- The plant's water pipe is bolted on here, at the inlet and the outlet of an electrolyzer stack.
- Mating flange: EN 1092-1 DN32 PN16, 140 mm across, four M16 bolts on a 100 mm circle. Two bolts lie above the axis and two below, each at 45°.
- Gasket between them: flat EPDM, 2 mm thick, 139 mm outside, 43 mm bore, pierced for the bolts.
- Datum: the sealing face.
- Own pipe: 316L, 42.4 mm outside, coming from behind and ending 4 mm short of the sealing face. The joint to it is permanent and watertight.
- The manifold's end face lies 71.5 mm behind the datum. Nuts 14.8 mm high and their spanner must fit in front of it.
- Deionised water at 3 bar, up to 80 °C, which must not be fouled.
- Yearly need: 200.

The bolt pattern and outside diameter come from the plant's flange, so the choice left is how to hold the pipe. A plain ring slipped over it is the simplest: the 42.8 mm bore leaves 0.2 mm a side, and the ring can be turned on the pipe until its bolt holes stand at 45°, then welded. 316L suits both the weld and the deionised water.

The ring is 16 mm thick. The pipe fills 12 mm of that, and the last 4 mm take the inner weld below the sealing face. Behind the ring, 55.5 mm remain to the manifold for the 14.8 mm nuts and their spanner.

The sealing face is flat right across, as the gasket reaches past the bolts and is supported everywhere. Four 18 mm holes give the M16 bolts 1 mm a side and leave 11 mm of metal to the rim.

A laser-cut ring is turned, with the sealing face last, and then drilled. The outer edges are broken by 0.5 mm.

The model, in build123d:

```python
"""Flange. Its back lies at z = 0, where the pipe enters, and its sealing face, the datum, at z = 16."""

from build123d import *

EDGE_BREAK = 0.5
FLANGE_D, FLANGE_T, FLANGE_BORE, FLANGE_CIRCLE, FLANGE_HOLE, FLANGE_HOLES = 140, 16, 42.8, 100, 18, 4  # it mates with EN 1092-1 DN32
UP = (Align.CENTER, Align.CENTER, Align.MIN)


def flange_holes():
    return PolarLocations(FLANGE_CIRCLE / 2, FLANGE_HOLES, 180 / FLANGE_HOLES, rotate=False)


def make_blind_cover():
    with BuildPart() as cover:
        Cylinder(FLANGE_D / 2, FLANGE_T, align=UP)
        chamfer(cover.edges().filter_by(GeomType.CIRCLE), EDGE_BREAK)
        with flange_holes():
            Hole(FLANGE_HOLE / 2)
    return cover.part


with BuildPart() as flange:
    add(make_blind_cover())
    Hole(FLANGE_BORE / 2)

result = flange.part
```
